This is the body that carries the two jaws at the front of a robot's gripper, 3 m out on the arm. The datum is the centre of the jaw cylinder's front face; z points forward.

- Cylinder: 70 mm face with a 36 mm spigot 3 mm high, and four M8 threads at (±22, ±14).
- Jaws: 43.9 mm thick, swinging on 14 mm pins at x = ±62, z = 38.
- The cylinder's rod pulls the jaws shut with 23.6 kN through links. Its 12 mm cross pin lies at z = 48 with the jaws shut, and is fitted from above.
- Payload: 90 kg, 248 mm ahead of the datum.
- The jaws also hold a water-jet disruptor. Its recoil of 4 kN pushes back and down at 29° to the z axis, on a line that passes below the datum at a perpendicular distance of 187 mm.
- On top: a camera with two M4 screws at x = ±27, z = 30, and a socket with two at x = -52 and -32, z = 9.
- Every gram here costs lifting capacity. 12 a year.

Mass this far out settles the material: 7075 has the strength of a good steel at about a third of the weight. At 12 a year a milled block needs no tooling.

The block is 160 mm wide, 70 high and 56 long. A 44.6 mm slot from the front leaves 0.7 mm of play for the jaws between two cheeks of 12.7 mm, on a base 18 mm thick. When the rod pulls, the jaw pins press the head back against the cylinder. Grip force therefore never loads the four M8 screws; while the jaws grip, these carry only the payload, with about 2.1 kN on the worst one, or the disruptor's recoil. That tips the head about the lower edge of the 70 mm face with 4 kN × 157 mm = 628 Nm. Even without the rod's pull, each upper screw then takes 628,000 × 49/(2 × (21² + 49²)) = 5.4 kN; an M8 of class 8.8 has a proof load of 21 kN. Each jaw pin takes 11.8 kN over two cheeks: 11,800/(2 × 14 × 12.7) = 33 MPa. Recoil bears mostly on the lower cheek. To the grip's 5.9 kN at each pin it adds 0.9 kN of push and, from 4 kN × 169 mm shared by two pins across 57.3 mm between the cheeks' middles, 5.9 kN: 12,700/(14 × 12.7) = 71 MPa, where 7075-T6 yields above 400 MPa.

A 26 mm notch in the front of both cheeks lets the rod's cross pin in from above. A 36 mm bore takes the spigot and passes the rod. The corners round the jaw pins have an 18 mm radius, and the top has M4 threads for camera and socket.

The part in CadQuery (millimetres):

```python
"""Cross head. The cylinder's front face, the datum, lies at z = 140; y is up."""

import cadquery as cq

PITCH = {3: 0.5, 4: 0.7, 5: 0.8, 6: 1, 8: 1.25, 10: 1.5, 12: 1.75}
TAP_DRILL = {3: 2.5, 4: 3.3, 5: 4.2, 6: 5, 8: 6.8, 10: 8.5, 12: 10.2}
CLEAR = {3: 3.4, 4: 4.5, 5: 5.5, 6: 6.6, 8: 9, 10: 11, 12: 13.5}
CAMERA_PITCH = 54
GRIP_PILOT = 36
HEAD_FROM, HEAD_FLOOR, HEAD_H, JAW_Z, JAW_X, HEAD_R = 140, 158, 70, 178, 62, 18
HEAD_SCREWS = [(x, y) for x in (-22, 22) for y in (-14, 14)]
JAW_PIN = 14
HEAD_SLOT, HEAD_NOTCH = 44.6, (13, 178)
GRIP_CAMERA_Z = 170
TOOL_SOCKET_AT, TOOL_SOCKET_PITCH = (-42, 149), 20  # x, z on top of the cross head


def tapped(d, depth, top):
    """Blind thread down from y = top, drilled three pitches deeper, with the drill's point."""
    drill = TAP_DRILL[d]
    thread_end = top - depth
    drill_end = thread_end - 3 * PITCH[d]
    return (
        cq.Workplane("XY")
        .polyline([
            (0, top),
            (d / 2, top),
            (d / 2, thread_end),
            (drill / 2, thread_end),
            (drill / 2, drill_end),
            (0, drill_end - 0.3 * drill),
        ])
        .close()
        .revolve(360, (0, 0, 0), (0, 1, 0))
    )


def head_outline():
    """Corners (x, z, radius). The notch lets the toggle pin in."""
    x, front, (half, floor) = JAW_X + HEAD_R, JAW_Z + HEAD_R, HEAD_NOTCH
    right = [(x - 14, HEAD_FROM, 0), (x, HEAD_FLOOR, 8), (x, front, HEAD_R), (half, front, 4), (half, floor, 11)]
    return right + [(-a, z, radius) for a, z, radius in right[::-1]]


corners = head_outline()
head = cq.Workplane("XZ").polyline([(x, z) for x, z, _ in corners]).close().extrude(HEAD_H / 2, both=True)
for x, z, radius in corners:
    if radius:
        head = head.edges(cq.selectors.NearestToPointSelector((x, 0, z))).fillet(radius)

slot = cq.Workplane("XY", origin=(0, 0, HEAD_FLOOR)).rect(4 * JAW_X, HEAD_SLOT).extrude(HEAD_H)
jaw_pins = (
    cq.Workplane("XZ")
    .pushPoints([(s * JAW_X, JAW_Z) for s in (-1, 1)])
    .circle(JAW_PIN / 2)
    .extrude(HEAD_H, both=True)
)
front_face = cq.Workplane("XY", origin=(0, 0, HEAD_FROM))
grip_pilot = front_face.circle(GRIP_PILOT / 2).extrude(HEAD_FLOOR - HEAD_FROM)
screws = front_face.pushPoints(HEAD_SCREWS).circle(CLEAR[8] / 2).extrude(HEAD_FLOOR - HEAD_FROM)
camera_holes = (
    cq.Workplane("XZ")
    .pushPoints([(s * CAMERA_PITCH / 2, GRIP_CAMERA_Z) for s in (-1, 1)])
    .circle(4 / 2)
    .extrude(-HEAD_H / 2)
)
head = head.cut(slot).cut(jaw_pins).cut(grip_pilot).cut(screws).cut(camera_holes)

socket_x, socket_z = TOOL_SOCKET_AT
for s in (-1, 1):
    head = head.cut(tapped(4, 9, HEAD_H / 2).translate((socket_x + s * TOOL_SOCKET_PITCH / 2, 0, socket_z)))

result = head
```
